On a seedling planter, one bracket must join three things to the main beam: an angle gearbox, a chain case and a shaft that passes by.

Seen from the side, measured from the passing shaft's axis:
- The beam is 50 mm square steel, centred 124 mm ahead and 6.5 mm below.
- The gearbox's shaft is 126.2 mm ahead and 150.4 mm above. Four M8 screws come through the box on an 86 mm square. A round flange, 103 mm across and 13 mm deep, stands out of its face in the middle.
- The chain case has two M8 threads, 38 mm from the datum toward the gearbox's shaft and 14 mm either side of that line. It reaches over the gearbox's flange, and stands 10 mm off the bracket on a spacer.
- The passing shaft is a 19 mm hexagon.
- The gearbox turns 60 N m through a right angle.
- Mud and spray. Quantity: 300 a year.

One flat plate can hold all these axes in place, because the laser cuts every opening in one go. It is S235, 12 mm thick, welded to the beam along its top and its rear face, and powder coated with the threads masked.

The gearbox's screws arrive from the far side, so the plate is tapped M8; 12 mm is one and a half diameters of thread. The box's flange stands in a 103.4 mm hole, 1 mm proud of the plate. The screw heads on the flange reach 9 mm, so the chain case on its 10 mm spacer clears them by 1 mm. The case's screws pass through 9 mm holes, and the hexagon, 22 mm over its corners, through a 26 mm one.

The weakest place is beside the large hole, where 10.3 mm is left on each side. The 60 N m puts about 350 N on each of the box's screws. The upper pair, 43 mm above the hole's middle, bends these two strips with 30 N m: 61 MPa. The bolted box stiffens them as well.

The model, in build123d:

```python
"""Feed case plate, seen from the side: x runs to the rear and y up.

The passing shaft's axis is at CROSS_AT, not at the origin; z = 0 is the middle of the plate's thickness.
"""

import functools
import math
from build123d import *

def sin(degrees):
    return math.sin(math.radians(degrees))


def cos(degrees):
    return math.cos(math.radians(degrees))


def polar(radius, angle, centre=(0, 0)):
    return (centre[0] + radius * cos(angle), centre[1] + radius * sin(angle))


def square(half, centre=(0, 0)):
    return [(centre[0] + i * half, centre[1] + j * half) for i in (-1, 1) for j in (-1, 1)]


SIDES = (-1, 1)  # left, right
STEEL = "mild steel S235"
DARK = "#2a2b2c paint"
WELD_GAP = 0.4  # on the diameter; here the play round the gearbox's flange, which is not welded
CLEAR = {3: 3.4, 4: 4.5, 5: 5.5, 6: 6.6, 8: 9, 10: 11, 12: 13.5, 16: 17.5}
POST = (50, 50, 2.5)
BOX_HALF = 52
BOX_BOLT = 43
BOX_BORE = 72
BOX_SEAT = 40
CARTRIDGE = dict(outside=[(BOX_BORE - 0.06, BOX_HALF), (103, 65), (72, 69)], bore=[(61.98, 64), (52, 69)], start=BOX_SEAT)
FLANGE_T = 12
FEED_CENTRES = 196.3
FEED_SLOPE = 130
CROSS_AT = (-82, 88.5)
FEED_AT = polar(FEED_CENTRES, FEED_SLOPE, CROSS_AT)
CASE_BOLT = (38, 14)
BEAM_AT = (-206, 82)
BEAM_TOP, BEAM_FRONT, BEAM_BACK = BEAM_AT[1] + POST[1] / 2, BEAM_AT[0] - POST[0] / 2, BEAM_AT[0] + POST[0] / 2


def outline(corners):
    """A polygon; a corner (x, y, r) is rounded."""
    with BuildSketch(mode=Mode.PRIVATE) as sketch:
        points = [c[:2] for c in corners]
        turn = sum(a[0] * b[1] - a[1] * b[0] for a, b in zip(points, points[1:] + points[:1]))
        Polygon(*(points if turn > 0 else points[::-1]), align=None)
        for x, y, r in (c for c in corners if len(c) == 3):
            fillet(sketch.vertices().sort_by_distance((x, y, 0))[0], r)
    return sketch.sketch


def pad(sketch, z0, z1, mode=Mode.ADD, on=Plane.XY):
    """Extrudes a sketch from z0 to z1 of a plane."""
    extrude(on.offset(z0) * sketch, z1 - z0, dir=on.z_dir, mode=mode)


def bosses(points, d, z0, z1, on=Plane.XY, mode=Mode.ADD):
    with BuildSketch(mode=Mode.PRIVATE) as sketch:
        with Locations(*[tuple(p[:2]) for p in points]):
            Circle(d / 2)
    pad(sketch.sketch, z0, z1, mode, on)


def holes(points, d, z0, z1, on=Plane.XY):
    bosses(points, d, z0, z1, on, Mode.SUBTRACT)


PIECES = {}


def piece(name=None, **entry):
    """Enters a piece in the parts list, under its function's name."""
    def enter(function):
        make = functools.cache(function)
        make.piece = name or function.__name__.removeprefix("make_").replace("_", " ").capitalize()
        PIECES[make.piece] = entry if "bought" in entry else {"folder": function.__name__.removeprefix("make_"), **entry}
        return make
    return enter


def made(material, finish, **more):
    return piece(material=material, finish=finish, **more)


def flat_piece(sketch, thickness, *drilled):
    """A plate about z = 0; drilled is (points, diameter) for each size of hole."""
    pad(sketch, -thickness / 2, thickness / 2)
    for points, d in drilled:
        holes(points, d, -thickness, thickness)


def case_bolts(at, turn):
    return [polar(CASE_BOLT[1], turn + 90 * s, polar(CASE_BOLT[0], turn, at)) for s in SIDES]


@made(STEEL, DARK)
def make_feed_case_plate():
    x, z = FEED_AT
    shape = [(BEAM_FRONT, BEAM_TOP), (BEAM_BACK, BEAM_TOP), (BEAM_BACK, BEAM_TOP - POST[1]), (-40, 55, 20), (-75, 140, 20), (x + 62, z - 40, 20), (x + 62, z + 62, 20), (x - 62, z + 62, 20), (x - 62, z - 62, 20)]
    with BuildPart() as part:
        flat_piece(outline(shape), FLANGE_T, ([CROSS_AT], 26), ([FEED_AT], CARTRIDGE["outside"][1][0] + WELD_GAP), (case_bolts(CROSS_AT, FEED_SLOPE), CLEAR[8]), (square(BOX_BOLT, FEED_AT), 8))
    return part.part


result = make_feed_case_plate()
```
